A spoon and a knife, both hardened stainless steel, swing on this pin in one half of a folding cutlery handle. Counted from the outer face of the first plate, it passes a 0.5 mm plate, a 1.65 mm tool layer, another 0.5 mm plate and a second 1.65 mm layer, all with 3 mm holes, and ends in a 0.7 mm plate with a 2.3 mm hole, countersunk at 90 degrees to 3.2 mm on the far face, which must stay flush. It must keep the layers at full height so that the tools turn freely, hold the plates together when 20 N of food load acts 88 mm out over the handle's end, 9 mm from the pivot, and anchor a 2 mm aluminium scale that covers its first end, with room for 5 mm in diameter and 1.4 mm in depth. It is washed, touches food, and 200,000 are made a year.

Stainless tools gall on a stainless pin, so this one is brass C260, which has no lead added and is ductile enough to head and peen. It is cold headed from wire.

The shank is 2.9 mm, 0.1 mm under its holes, and 4.3 mm long from head to shoulder: 0.5 + 1.65 + 0.5 + 1.65. The last plate sits on that shoulder, 0.3 mm wide all round, so peening cannot squeeze the tools.

The 2.3 mm tail is spread into the countersink and finishes flush. If the pin alone holds the plates, the food load pulls on it with 20 x 79 / 9 = 176 N. That is 42 MPa in the tail.

The head is 4.2 mm across and 1.2 mm high, and its rim is knurled to grip a press seat in the scale.

CAD program (CadQuery, mm):

```python
"""Long pivot pin."""

import cadquery as cq

LAYER = 1.65  # between liners, kept by the pins' shoulders: 0.15 of side play for a tang and 0.05 for a spring
LINER_T = 0.5  # hard-rolled strip, backed by a scale or a tool
MATE_T = 0.7  # the two mating liners have nothing behind them
PIVOT_HOLE = 3
PIN_PLAY = 0.1  # every shank is this much under its hole, and so is a tail until it is peened
PIVOT_TAIL = 2.3
SINK = 0.45  # depth of the 90 degree countersink in the last plate
PIVOT_HEAD = 4.2
HEAD_H = 1.2
HEAD_R = 0.3
SHORT_GRIP = LINER_T + LAYER  # one plate and one tool layer
LONG_GRIP = 2 * SHORT_GRIP  # head to shoulder
LONG_PIVOT_PIN = (PIVOT_HEAD, HEAD_H, PIVOT_HOLE - PIN_PLAY, LONG_GRIP, PIVOT_TAIL)


def rivet(head_d, head_h, shank, grip, tail):
    """As set: the head lies below z = 0, the shoulder at z = grip bears a mating liner, and the tail is peened flush into its countersink."""
    end = grip + MATE_T
    return (
        cq.Workplane("XZ")
        .moveTo(0, -head_h)
        .lineTo(head_d / 2 - HEAD_R, -head_h)
        .tangentArcPoint((head_d / 2, -head_h + HEAD_R), relative=False)
        .lineTo(head_d / 2, 0)
        .lineTo(shank / 2, 0)
        .lineTo(shank / 2, grip)
        .lineTo(tail / 2, grip)
        .lineTo(tail / 2, end - SINK)
        .lineTo(tail / 2 + SINK, end)
        .lineTo(0, end)
        .close()
        .revolve(360, (0, 0, 0), (0, 1, 0))
    )


result = rivet(*LONG_PIVOT_PIN)
```
